- Lower half of a toy quadcopter's left wing pod; it carries the front left motor. 60,000 a year.
- Datum: x left from the craft's centre plane, y aft, z up from the ground. Unless given, x is 90.
- Upper half: meets it at z 58.4. Round outline, y −62.5 to 37; radius 9.2 at y −49, 12.5 at −30, 8 at 33.
- Lower wing: passes over it at z 57.2, from y 16 aft. For each millimetre outward, its floor falls 0.083 mm and its leading edge runs 0.66 mm aft.
- Neighbours' bosses, 3.4 across with 1.35 pilots for 1.7 x 5 screws, end at z 61 (y −24 and 6) and z 55.9 (y 26).
- Motor: hangs from z 53 at y −43; 5 mm pilot, three M1.6 on a 10 mm circle, bell 18.4 across. Its plug needs a 2.8 x 11.4 opening, 8 mm aft of the shaft.
- A 3 mm light faces down at y −12.5. Leads run along x 84.
- Clockwise blades carry one raised dot; match it here.
- Loads: 0.9 N thrust, 10 N knocks on the motor.

The knock, not the thrust, sets the structure. An ABS moulding with 1 mm walls follows the pod's outline, and its nose is cut flat at z 53 to seat the motor. The seat is 1.2 mm thick. The step behind it, at y −32, leaves 1.8 mm to the bell.

Three screw wells rise to the neighbours' bosses. Each ends in a cup 0.8 mm deep that centres its boss, over a 1.1 mm floor, so a 5 mm screw enters the boss by 3.9 mm. A bulkhead crosses the pod at each of the two forward wells and carries the motor's load into both sides. Its ears reach 1.6 mm above the joint, inside the upper half, and line the two up. A notch 2.6 mm wide in each bulkhead guides the leads but does not grip them: the motor's three, 1.15 mm each, bundle to 2.5 mm. A dab of neutral silicone in the forward notch must keep their slack off the bell.

Wells, ribs, light sleeve and motor holes all run vertically, so the tool opens straight. One dot ahead of the motor marks the clockwise place.

The model, in build123d:

```python
"""Left pod underside."""

import math
from functools import cache
from itertools import pairwise
from build123d import *

SKIN = 0.9
WALL = 1.0
DRAFT = 1.5
RIB_DRAFT = 0.6
CORNER_R, ROOT_R = SKIN / 2, 0.25  # hollow corners between walls, and the roots of ribs and bosses
PLAY = 0.15
GROOVE_W, GROOVE_DEEP = 0.6, 0.25
CLEAR_D = 2.0
BOSS_D = 3.4
WELL_D, WELL_BORE, WELL_FLOOR, CUP_DEEP = 5.6, 3.7, 1.1, 0.8  # screw wells in the underside
ROTOR_X = 90
FRONT_Y = -43
FRONT_SENSES = {1: -1, -1: 1}
FRONT_SEAT_Z = 53
SEAT_T = 1.2
MOTOR_PILOT_D = 5
MOTOR_PCD = 10
MOTOR_ANGLES = (180, 60, -60)  # from the side on which the leads leave
LEAD_OUT, LEAD_SLOT = 8, (2.8, 11.4)  # passes the motor's flat Pico-Lock 2.0 plug
DOTS, DOT_D, DOT_H, DOT_PITCH = {-1: 1, 1: 2}, 1.2, 0.3, 2.4  # raised on blades and beside their motors: one clockwise, two anticlockwise
DOT_OUT = 11.5  # from the motor's axis
WING = [(21.5, -29), (124.5, 39), (116.5, 57), (86, 41), (21.5, 43)]
WING_FLOOR = (29, 62.3, -0.083)
POD_Z = 58.4
POD = [(-62.5, 0.6), (-61, 2.7), (-57, 5.7), (-49, 9.2), (-40, 11.5), (-30, 12.5), (-12, 12.3), (3, 12), (16, 11.6), (26, 10.6), (33, 8), (37, 4)]  # y, radius
POD_RINGS, POD_STEP_Y = (-29.5, 2.5), -32
POD_SCREWS = [(ROTOR_X, -24), (ROTOR_X, 6)]
POD_JOINT_Z = 61
POD_TIE = (ROTOR_X, 26, 55.9)
POD_LEAD_X = ROTOR_X - 6
LED_D, POD_LED = 3, (ROTOR_X, -12.5, 50.2)  # x, y, top of its sleeve
WING_SCREWS = [(36, -15.2, 65.8), (56, -2, 63.2), (75, 10.5, 61), (36, 39, 65.8), (76, 37.8, 61), (105, 30.4, 58.2)]
TIP_WELL_FLOOR = 1.5  # of the last, where the wing is thin: it keeps the screw's point off the upper skin
CLIP_NOTCH = (2.6, 4)


def tan(degrees):
    return math.tan(math.radians(degrees))


def row_at(rows, y):
    """The row at y, on curves that pass through the given rows and never overshoot them."""
    rates = [[(v - u) / (b[0] - a[0]) for u, v in zip(a, b)] for a, b in pairwise(rows)]
    slopes = [rates[0], *([2 * p * q / (p + q) if p * q > 0 else 0 for p, q in zip(a, b)] for a, b in pairwise(rates)), rates[-1]]
    k = max([0] + [i for i in range(len(rows) - 1) if rows[i][0] <= y])
    h = rows[k + 1][0] - rows[k][0]
    t = (y - rows[k][0]) / h
    return [(1 + 2 * t) * (1 - t) ** 2 * a + t * (1 - t) ** 2 * h * p + t * t * (3 - 2 * t) * b + t * t * (t - 1) * h * q
            for a, b, p, q in zip(rows[k], rows[k + 1], slopes[k], slopes[k + 1])]


def inset(points, by):
    """A polygon that runs anticlockwise, moved inward."""
    moved = []
    for a, b, c in zip(points[-1:] + points[:-1], points, points[1:] + points[:1]):
        u, v = (Vector(*b) - Vector(*a)).normalized(), (Vector(*c) - Vector(*b)).normalized()
        mitre = Vector(-u.Y - v.Y, u.X + v.X) * (by / max(1 + u.dot(v), 0.01))
        moved.append((b[0] + mitre.X, b[1] + mitre.Y))
    return moved


def prism(points, low, high, by=0.0, draft=DRAFT, true_at=None):
    """An upright block on a polygon that narrows upward (downward, with a negative draft).
    low, high and true_at, where it has the polygon's size less by, are heights or sloping planes."""
    z = lambda level, x: level[1] + level[2] * (x - level[0]) if isinstance(level, tuple) else level
    true_at = (low if draft > 0 else high) if true_at is None else true_at
    base, step = inset(points, by), inset(points, by + tan(draft))
    rings = []
    for level in (low, high):
        ring = []
        for (x, y), (u, v) in zip(base, step):
            start, way = Vector(x, y, z(true_at, x)), Vector(u - x, v - y, z(true_at, u) + 1 - z(true_at, x))
            ring.append(start + way * ((z(level, x) - start.Z) / (way.Z - z(level, u) + z(level, x))))
        rings.append(ring)
    faces = [*rings, *([a, b, d, c] for (a, c), (b, d) in pairwise([*zip(*rings), (rings[0][0], rings[1][0])]))]
    return Solid(Shell([Face(Wire.make_polygon(f)) for f in faces])).fix()


def box(x0, x1, y0, y1):
    return [(x0, y0), (x1, y0), (x1, y1), (x0, y1)]


def lifted(plane, by):
    return plane[0], plane[1] + by, plane[2]


def one(shape):
    """The single solid that a boolean has left."""
    (solid,) = Compound(shape).solids() if isinstance(shape, list) else shape.solids()
    return solid


def sharp_edges(solid, way=1):
    """The edges at which two faces meet by 30 degrees or more: those that stand out (1), or the hollow ones (-1)."""
    normals, found = {}, []
    for face in solid.faces():
        for edge in (e for e in face.edges() if e.length > 0.01):
            normal = face.normal_at(edge @ 0.5)
            other = normals.setdefault(edge, normal)
            if normal.get_angle(other) > 30 and way * normal.cross(other).dot(edge % 0.5) > 0:
                found.append(edge)
    return found


def rooted(room, features, where=lambda edge: True):
    """A room less the ribs and bosses that stand in it, with their roots and the corners between them rounded. The ledges and cups at their tips stay square."""
    tips = {round(f.center().Z, 3) for feature in features for f in feature.faces().filter_by(Axis.Z)}
    before, room = set(room.edges()), one(room.cut(*features))
    at_tip = lambda e: any(all(abs((e @ t).Z - z) < 0.002 for t in (0, 0.4, 1)) for z in tips)
    return one(room.fillet(ROOT_R, [e for e in sharp_edges(room) if e not in before and where(e) and not at_tip(e)]))


@cache
def pod(wall=0.0, rings=()):
    """A wing pod, turned about its axis, with its ring grooves; with wall, the room inside it."""
    first, last = POD[0][0] + 2 * wall, POD[-1][0] - 2.5 * wall
    radius = lambda y: row_at(POD, y)[1] - wall * math.hypot(1, (row_at(POD, y + 0.1)[1] - row_at(POD, y - 0.1)[1]) / 0.2)
    stops, edges = [first, *(y + side * GROOVE_W / 2 for y in rings for side in (-1, 1)), last], []
    for k, (a, b) in enumerate(pairwise(stops)):
        if k % 2:
            edges += Wire.make_polygon([(radius(a), a), (radius(a) - GROOVE_DEEP, a + 0.1), (radius(b) - GROOVE_DEEP, b - 0.1), (radius(b), b)], close=False).edges()
        else:
            count = round((b - a) / 2)
            edges.append(Edge.make_spline([Vector(radius(y), y) for y in (a + (b - a) * i / count for i in range(count + 1))]))
    edges += Wire.make_polygon([(radius(last), last), (0, last), (0, first), (radius(first), first)], close=False).edges()
    return Solid.revolve(Face(Wire(edges)), 360, Axis.Y).rotate(Axis.Y, -4).translate((ROTOR_X, 0, POD_Z))


def fused(first, *rest):
    return one(first.fuse(*rest))


def peg(x, y, foot, tip, d, draft=RIB_DRAFT):
    """A round boss or core pin that is d across at its tip and thickens toward its foot."""
    length, way = abs(foot - tip), math.copysign(1, foot - tip)
    plane = Plane((x, y, tip), z_dir=(0, 0, way))
    return Solid.make_cone(d / 2, d / 2 + length * tan(draft), length, plane) if draft else Solid.make_cylinder(d / 2, length, plane)


def rib(x0, x1, y0, y1, foot, tip):
    """A rib that has these sizes at its tip and thickens toward its foot."""
    return prism(box(x0, x1, y0, y1), min(foot, tip), max(foot, tip), draft=math.copysign(RIB_DRAFT, tip - foot), true_at=tip)


def lead_notch(x, y, top):
    """What is cut from a cross rib to guide a bundle of leads."""
    return rib(x - CLIP_NOTCH[0] / 2, x + CLIP_NOTCH[0] / 2, y - 2, y + 2, top + 1, top - CLIP_NOTCH[1])


def dots(sense, at, way):
    """The mark of a rotor's sense: a row of dots about a point of a face that looks down."""
    places = [Vector(at) + Vector(way) * DOT_PITCH * (k - (DOTS[sense] - 1) / 2) for k in range(DOTS[sense])]
    return [peg(p.X, p.Y, p.Z + 0.4, p.Z - DOT_H, DOT_D, 10) for p in places]


def boss_cup(x, y, joint):
    return peg(x, y, joint + CUP_DEEP + 1, joint, BOSS_D + 2 * PLAY, 8)


def well_floor(x, y):
    return TIP_WELL_FLOOR if (abs(x), y) == WING_SCREWS[-1][:2] else WELL_FLOOR


def well(x, y, joint, foot, cup=CUP_DEEP):
    """A screw well that rises to a boss of the upper half or the lower wing: its post, the cup in which the boss stands, and its bore."""
    post, seat = peg(x, y, foot, joint + cup, WELL_D), joint - well_floor(x, y)
    bore = [peg(x, y, foot - 3, seat, WELL_BORE), peg(x, y, seat - 0.5, joint, CLEAR_D, 0)]
    return post.cut(boss_cup(x, y, joint)) if cup else post, fused(*bore)


def motor_holes(y, seat, lead_angle):
    """Holes of a motor's seat on the left side: pilot, screws and leads."""
    at = lambda r, a: (ROTOR_X + r * math.cos(math.radians(lead_angle + a)), y + r * math.sin(math.radians(lead_angle + a)))
    sizes = [((ROTOR_X, y), MOTOR_PILOT_D + 0.2), *((at(MOTOR_PCD / 2, a), 1.8) for a in MOTOR_ANGLES)]
    with BuildPart() as slot:
        with BuildSketch(Plane.XY.offset(seat - 2)):
            with Locations(at(LEAD_OUT, 0)):
                RectangleRounded(*LEAD_SLOT, 0.6, rotation=lead_angle)
        extrude(amount=SEAT_T + 2.6)
    return [*(peg(*p, seat - 2, seat + SEAT_T + 0.6, d, 0) for p, d in sizes), slot.solid()]


def light_sleeve(x, y, top):
    """A sleeve for a light that shines downward, and its bore."""
    return peg(x, y, top - 5, top, LED_D + 0.1 + 2 * WALL), peg(x, y, top - 6, top, LED_D + 0.1, 0)


def motor_step(wall=0.0):
    """The flat that is cut from under a pod's nose for its motor."""
    return prism(box(ROTOR_X - 20, ROTOR_X + 20, -70, POD_STEP_Y + wall), 35, FRONT_SEAT_Z + SEAT_T * wall, draft=3, true_at=FRONT_SEAT_Z)


def pod_bulkhead(x, y):
    """It ties a screw's well to both sides; its ears stand inside the upper half, and its notch guides the leads."""
    r, top = row_at(POD, y)[1], POD_Z - 0.6
    ears = [rib(*sorted((x + side * (r - SKIN - 0.25), x + side * (r - SKIN - 2.5))), y - WALL / 2, y + WALL / 2, top - 1, POD_Z + 1.6) for side in (1, -1)]
    web = rib(x - r + WALL / 2, x + r - WALL / 2, y - WALL / 2 - 0.05, y + WALL / 2 + 0.05, POD_Z - 15, top).cut(lead_notch(POD_LEAD_X, y, top), peg(x, y, POD_Z - 16, POD_Z, WELL_BORE + 1))
    return [*web.solids(), *ears]


@cache
def pod_pan(side):
    """A pod's underside as on the left, with the dots of that side's rotor: its outside, all that lies inside and over it, and its holes."""
    wells = [*(well(x, y, POD_JOINT_Z, POD_Z - 15) for x, y in POD_SCREWS), well(*POD_TIE, POD_Z - 15)]
    sleeve, light = light_sleeve(*POD_LED)
    over = [Solid.make_box(70, 150, 30, Plane((ROTOR_X - 35, -90, POD_Z))), prism(WING, lifted(WING_FLOOR, -0.1), 80, -0.1, -1, true_at=WING_FLOOR)]
    room = one(pod(WALL).cut(motor_step(WALL)))
    room = fused(room.fillet(CORNER_R, sharp_edges(room)), *over)
    core = rooted(room, [*(post for post, _ in wells), sleeve, *(part for p in POD_SCREWS for part in pod_bulkhead(*p))], lambda e: e.length > 2)
    outside = fused(one(pod(0, POD_RINGS).cut(motor_step())), *dots(FRONT_SENSES[side], (ROTOR_X, FRONT_Y - DOT_OUT, FRONT_SEAT_Z), (1, 0, 0)))
    return outside, core, [*(bore for _, bore in wells), light, *motor_holes(FRONT_Y, FRONT_SEAT_Z, 90)]


outside, core, holes = pod_pan(1)
with BuildPart() as pan:
    add(outside)
    add([core, *holes], mode=Mode.SUBTRACT)

result = pan.part
```
